Two identical pins serve in the swivelling front wheels of a toy car used beside water: one as the upright kingpin, one as the wheel axle. That makes 200,000 a year.

Measured from the underside of the pin's retaining end:
- As kingpin: a frame boss 8.1 mm long, bore 1.75 mm, turns on it; then a castor hub 3.6 mm long, bore 1.48 mm, is fixed at the far end.
- As axle: a free wheel's hub 3.6 mm long, bore 1.75 mm; a bearing 4.4 mm long, bore 1.75 mm; then a fixed wheel's hub 3.6 mm long, bore 1.48 mm.
- Total end play in either place: 0.3 to 0.6 mm.
- The retaining end may be up to 3.5 mm across and 1 mm high.
- Load: 0.5 N across the pin. No loose clips.

Both stacks come to nearly the same length: 8.1 + 3.6 = 11.7 mm and 3.6 + 4.4 + 3.6 = 11.6 mm. A pin 12.1 mm long under its head therefore leaves 0.4 mm of play in one and 0.5 mm in the other, and one part does both jobs.

The shank is 1.5 mm. It turns with 0.25 mm of play in the 1.75 mm bores and is 0.02 mm larger than the 1.48 mm ones. So slight a press fit would not hold reliably by itself, so the far end is knurled to bite into the hub. The straight knurl is 3 mm long, starts 0.2 mm from the tip and is 1.56 mm across its 20 ridges: this bites 0.04 mm a side into the 1.48 mm bore, passes the 1.75 mm bores with 0.19 mm to spare and stays within the 3.6 mm hub.

A head 2.6 mm across and 0.6 mm high covers the running bore and replaces a clip. Cold heading forms it from wire with almost no waste, which suits 200,000 a year. Rolling then presses in the knurl's grooves, whose metal raises its ridges. Stainless steel 304 keeps the bearing surface from rusting. The tip tapers over its last 0.2 mm to find the bores.

CAD program (build123d, mm):

```python
"""Castor pin. One is the castor's kingpin, another its axle."""

from build123d import *

RAIL_Y = 28
AXLE_D = 1.5
AXLE_CHAMFER = 0.2
KNURL_D, KNURL_ROOT_D, KNURL_LENGTH, KNURL_RIDGES = 1.56, 1.39, 3, 20  # straight, from the tip's taper on; it bites into the hub
END_PLAY = 0.4
AXLE_HEAD_D, AXLE_HEAD_HEIGHT, AXLE_HEAD_PLAY = 2.6, 0.6, 0.1
BLOCK_WIDTH = 4.4
WHEEL_HUB_LENGTH = 3.6
CASTOR_WHEEL_Y = (BLOCK_WIDTH + END_PLAY) / 2
WHEEL_Y = RAIL_Y + CASTOR_WHEEL_Y
AXLE_LENGTH, CASTOR_PIN_LENGTH = (2 * (y + WHEEL_HUB_LENGTH) + AXLE_HEAD_PLAY for y in (WHEEL_Y, CASTOR_WHEEL_Y))  # under the head


def pin_profile(length):
    """Radius and height, from the tip at z = 0 up to the head, whose underside (the brief's datum) is at z = length. The knurl is a plain band here, as wide as its ridges."""
    r, crest, head, top = AXLE_D / 2, KNURL_D / 2, AXLE_HEAD_D / 2, length + AXLE_HEAD_HEIGHT
    knurl_end = AXLE_CHAMFER + KNURL_LENGTH
    return [(0, 0), (r - AXLE_CHAMFER / 2, 0), (r, AXLE_CHAMFER), (crest, AXLE_CHAMFER), (crest, knurl_end), (r, knurl_end), (r, length), (head, length), (head, top - AXLE_CHAMFER), (head - AXLE_CHAMFER, top), (0, top)]


length = CASTOR_PIN_LENGTH

with BuildPart() as pin:
    with BuildSketch(Plane.XZ):
        Polygon(*pin_profile(length), align=None)
    revolve(axis=Axis.Z)
    with BuildSketch(Plane.XY.offset(AXLE_CHAMFER)):  # the knurl's grooves
        with PolarLocations(KNURL_ROOT_D / 2, KNURL_RIDGES):
            Polygon((0, 0), (0.1, -0.1), (0.1, 0.1), align=None)
    extrude(amount=KNURL_LENGTH, mode=Mode.SUBTRACT)

result = pin.part
```
